This part joins a helicopter's 300 mm aluminium belt pulley to the freewheel and bearings on its 35 mm shaft. Counting aft from the front face of the front bearing, the shaft carries a ball bearing 35 x 62 x 14 at 0, a sprag freewheel of 62 mm outside diameter from 14 to 56 with an 8 x 7 x 40 key in its outer ring, a 45 mm washer up to 58.5, and a second such bearing up to 72.5. The pulley's web has a 72 mm bore from 39.5 to 67.5, with six M8 threads on an 87 mm circle in its rear face; a thin cover closes the back. It carries 370 N m at 2,200 rpm and a belt pull of 3.6 kN centred at 35, and the pulley gets warm. We build 20 a year.

Aluminium grows away from a bearing as it warms, so the fits belong in steel. I turn the hub from C45, with a 5 mm wall between the 61.96 mm bore and the pulley.

A 100 mm flange, 5 mm thick, lies on the web's rear face and takes the six screws. The rear bearing sits in its own seat behind a shoulder with a 56 mm bore. Shoulder and cover shut it in, so it locates the hub both ways. The two bearings straddle the belts' middle within about 1 mm.

The freewheel's key lies in a window cut through the wall, 8 x 40 mm, which ends before both bearing seats. A groove broached from one end would have cut through one of them. At a radius of 33 mm the key pushes with 11.2 kN on 4 x 32 mm of wall, or 87 MPa.

CAD program (CadQuery, mm):

```python
"""Pulley hub. z runs aft, and the front face of the front bearing lies at z = 250."""

import cadquery as cq

BELT_X = 285


def seat_bore(bearing):
    """A ball bearing's seat in a housing, N7, for a bearing with C3 play."""
    return round(0.9993 * bearing[1], 2)


HUB_FROM = BELT_X - 35
INPUT_D = 35
PULLEY_BEARING = (35, 62, 14)
FREEWHEEL_L = 42
FREEWHEEL_X = HUB_FROM + PULLEY_BEARING[2]
SUPPORT_WASHER, PULLEY_HUB_D, PULLEY_FLANGE_D, PULLEY_FLANGE_T, SHOULDER_BORE = (INPUT_D, 45, 2.5), 72, 100, 5, PULLEY_BEARING[1] - 6
SHOULDER_X = FREEWHEEL_X + FREEWHEEL_L
REAR_BEARING_X = SHOULDER_X + SUPPORT_WASHER[2]
HUB_TO = REAR_BEARING_X + PULLEY_BEARING[2]
WEB_TO = HUB_TO - PULLEY_FLANGE_T
OUTER_KEY = (8, 7, 40)
OUTER_KEY_FLOOR = PULLEY_BEARING[1] / 2 - 3

hub_r = (PULLEY_HUB_D - 0.1) / 2
seat_r = seat_bore(PULLEY_BEARING) / 2

# Turned hub
hub = (
    cq.Workplane("XZ")
    .polyline([
        (hub_r, HUB_FROM),
        (hub_r, WEB_TO),
        (PULLEY_FLANGE_D / 2, WEB_TO),
        (PULLEY_FLANGE_D / 2, HUB_TO),
        (seat_r, HUB_TO),
        (seat_r, REAR_BEARING_X),
        (SHOULDER_BORE / 2, REAR_BEARING_X),
        (SHOULDER_BORE / 2, SHOULDER_X + 0.2),
        (seat_r, SHOULDER_X + 0.2),
        (seat_r, HUB_FROM),
    ])
    .close()
    .revolve(360, (0, 0, 0), (0, 1, 0))
)

# Square outer corners: both ends, the shoulder bore and the flange rim
corners = (
    cq.selectors.StringSyntaxSelector("<Z or >Z")
    + cq.selectors.RadiusNthSelector(0)
    + cq.selectors.RadiusNthSelector(-1)
)
hub = hub.edges(corners).chamfer(0.5)

# Key seat
key_seat = (
    cq.Workplane("YZ", origin=(OUTER_KEY_FLOOR, 0, FREEWHEEL_X + 1 + OUTER_KEY[2] / 2))
    .slot2D(OUTER_KEY[2], OUTER_KEY[0], 90)
    .extrude(20)
)
hub = hub.cut(key_seat)

# Pulley screws
result = (
    hub.faces(">Z")
    .workplane(origin=(0, 0, HUB_TO))
    .polarArray(43.5, 0, 360, 6)
    .hole(8.5, PULLEY_FLANGE_T + 1)
)
```
